Inside a small rechargeable pack, a charging board lies above a lithium pouch cell. Something must join the two and keep the board's bare copper off the foil. Datum: middle of the pack; y along its length.

- Cell: 17 mm wide, from y −16.8 to 13.2 mm. Its long edges are rounded to 1.8 mm, so its top face is flat over 13.4 mm of the width.
- Board above it: 17.3 mm wide, from y −17.2 to 5 mm. Its underside is flat, without components.
- Gap between them when new: 1.15 mm. With age the cell may swell 0.7 mm into it, and must not be pressed hard.
- Cell and board are joined before they go into the case, and must stay together while leads are soldered.
- The cell weighs 7 g; the toy may fall 1 m.
- 200,000 packs a year.

A rigid spacer would fill the gap but leave a swelling cell nowhere to go. Soft foam does both jobs, and with adhesive on both faces it also joins cell and board for soldering. It is a plain rectangle, so die cutting suits it.

The foam is 1.5 mm thick. In the 1.15 mm gap it is squeezed by 0.35 mm, which keeps it in contact and stops the cell rattling. After 0.7 mm of swelling 0.45 mm is left, so the foam still separates foil from copper. By then it is squeezed by 1.05 of its 1.5 mm, or 70%. A soft open-cell polyurethane foam pushes back with roughly 10 kPa there, which is 3 N over the pad's 294 mm². Closed-cell foam tape would press the cell many times harder, so the foam must be open-cell.

The pad measures 14 × 21 mm. Centred at y −5.8 mm, it runs from −16.3 to 4.7 mm, almost the whole overlap of board and cell. It stops 1.5 mm short of the cell's long sides, and laps 0.3 mm onto each rounded edge, where the foil has dropped by only 0.03 mm. Corners of 0.5 mm radius are less likely to peel than sharp ones.

The part in FreeCAD (millimetres):

```python
"""Cell cushion, drawn about its own middle, which lies at y -5.8 in the pack; z = 0 is the cell's top face. Adhesive on both faces: it holds the cell, keeps the board's bare underside off it, and gives 0.7 more as the cell swells."""

import FreeCAD as App
import Part
from FreeCAD import Vector

FOAM_CORNER = 0.5
CUSHION_SIZE = (14, 21, 1.5)

pad = Part.makeBox(*CUSHION_SIZE, Vector(-CUSHION_SIZE[0] / 2, -CUSHION_SIZE[1] / 2, 0))
upright = [
    e for e in pad.Edges
    if e.BoundBox.ZLength > CUSHION_SIZE[2] / 2
]
pad = pad.makeFillet(FOAM_CORNER, upright)

result = pad
Part.show(result)
```
